On top of a cable reel a shuttle slides from side to side to lay the cable. It needs a roof against rain and fingers.

Use the reel's centre line for x and the floor for z. Two brackets, 7.94 mm thick, stand against the insides of the side plates, which are 188 mm apart. Each bracket's edge runs level at z = 487 to x = 171, then slopes down to (202, 459). The corner between is rounded to 3 mm. M3 threads lie in the middle of the sloping edge's thickness, 23 and 33 mm from that corner.

The shuttle's top spans x = 143 to 202 and passes 2.6 mm under the slope. Leave x below 140 open for a sensor's lead. Someone will lean on the roof with 200 N. 100 a year, and it is the part that the customer sees first.

The brackets' edges give the shape: a level strip and a slope, with one bend of 42 degrees between them. I cut it by laser from 2.28 mm 5052 sheet, bend it once and anodise it. 5052-H32 takes an inside radius of one thickness, and that lies inside the brackets' 3 mm corner, so the sheet sits flat on both edges.

The bend also makes it stiff. The same 67 mm of sheet left flat would sag 5 mm under 200 N in the middle and foul the shuttle, which has 2.6 mm. Bent, it sags far less than a tenth of that as a beam. The soft place is the slope's free lower edge: 200 N square to the slope in the middle of that edge also twist the sheet, and press it in by about 2.1 mm. That still clears the shuttle, but only by about 0.5 mm.

It is 187.4 mm long, 0.3 mm clear of each plate. The level strip starts at x = 146, clear of the lead. Four M3 holes in the slope match the threads, so the cover lifts off without touching the brackets.

The part in build123d (millimetres):

```python
"""Guide cover."""

from math import radians, sin, tan
from build123d import *

CLEAR = {2: 2.4, 2.5: 2.9, 3: 3.4, 4: 4.5, 5: 5.5}
REEL_INSIDE = 188
BRACKET_T = 7.94
HOOD_T, HOOD_X, HOOD = 2.28, 146, [(171, 487), (202, 459), (202, 441), (143, 402)]  # the first two points are the corner and the foot of the brackets' slope; the cover needs no others


def at(x, y, z, up=(0, 0, 1), across=None):
    """A place whose z points along up."""
    return Location(Plane((x, y, z), x_dir=across, z_dir=up))


def outline(points):
    """A face from its corners (x, y); a third number rounds the corner, or chamfers it if negative."""
    edges, ends = [], []
    for k, p in enumerate(points):
        here, size = Vector(*p[:2]), p[2] if len(p) > 2 else 0
        a, b = ((Vector(*q[:2]) - here).normalized() for q in (points[k - 1], points[(k + 1) % len(points)]))
        half = radians(a.get_angle(b)) / 2
        back = size / tan(half) if size > 0 else -size
        ends.append((here + a * back, here + b * back))
        if size > 0:
            edges.append(Edge.make_three_point_arc(ends[-1][0], here + (a + b).normalized() * (size / sin(half) - size), ends[-1][1]))
        elif size < 0:
            edges.append(Edge.make_line(*ends[-1]))
    edges += [Edge.make_line(p[1], q[0]) for p, q in zip(ends, ends[1:] + ends[:1]) if (p[1] - q[0]).length > 1e-6]
    face = Face(Wire(edges))
    return face if face.normal_at().Z > 0 else -face


def half_section(points):
    """The section (radius, z) of a round piece, to revolve about z."""
    return Plane.XZ * outline(points)


def beside(path, by):
    """A polyline moved to its left."""
    normals = [Vector(a[1] - b[1], b[0] - a[0]).normalized() for a, b in zip(path, path[1:])]
    pairs = zip(normals[:1] + normals, normals + normals[-1:])
    return [tuple(Vector(*p) + (m + n) * (by / (1 + m.dot(n))))[:2] for p, (m, n) in zip(path, pairs)]


def bent_section(path, t):
    """The section of a sheet whose middle follows path, bent at an inside radius of one thickness."""
    turns = [0, *((b[0] - a[0]) * (c[1] - b[1]) - (b[1] - a[1]) * (c[0] - b[0]) for a, b, c in zip(path, path[1:], path[2:])), 0]
    left, right = ([(*p, 0 if not turn else t if turn * s > 0 else 2 * t) for p, turn in zip(beside(path, s * t / 2), turns)] for s in (1, -1))
    return Plane.XZ * outline(left + right[::-1])


def hole(places, steps):
    """Cuts a hole whose wall is given as (radius, z) from the mouth down."""
    tool = Solid.revolve(half_section([(0, 1), (steps[0][0], 1), *steps[1:], *([(0, steps[-1][1])] if steps[-1][0] else [])]), 360, Axis.Z)
    with Locations(*places):
        add(tool, mode=Mode.SUBTRACT)


def drilled(places, d, depth):
    hole(places, [(d / 2, 0), (d / 2, -depth)])


def on_edge(a, b, part, z):
    """A place on the edge from a to b that looks to its left."""
    return at(a[0] + (b[0] - a[0]) * part, a[1] + (b[1] - a[1]) * part, z, (a[1] - b[1], b[0] - a[0], 0), (0, 0, 1))


GUIDE_COVER_SEATS = [on_edge(HOOD[0], HOOD[1], part, -BRACKET_T / 2) for part in (0.55, 0.8)]
GUIDE_COVER_PATH = beside([(HOOD_X, HOOD[0][1]), *HOOD[:2]], HOOD_T / 2)
HOOD_L = REEL_INSIDE - 0.6


def cover_screws(seats):
    """Places of a cover's screws at both ends, in the cover's own axes: x right, y across the reel from its middle, z up."""
    return [at(p.position.X, s * (REEL_INSIDE - BRACKET_T) / 2, p.position.Y, (p.z_axis.direction.X, 0, p.z_axis.direction.Y), (0, 1, 0)) * Pos(0, 0, HOOD_T)
            for s in (-1, 1) for p in seats]


with BuildPart() as cover:
    extrude(bent_section(GUIDE_COVER_PATH, HOOD_T), HOOD_L / 2, both=True)
    drilled(cover_screws(GUIDE_COVER_SEATS), CLEAR[3], HOOD_T)

result = cover.part
```
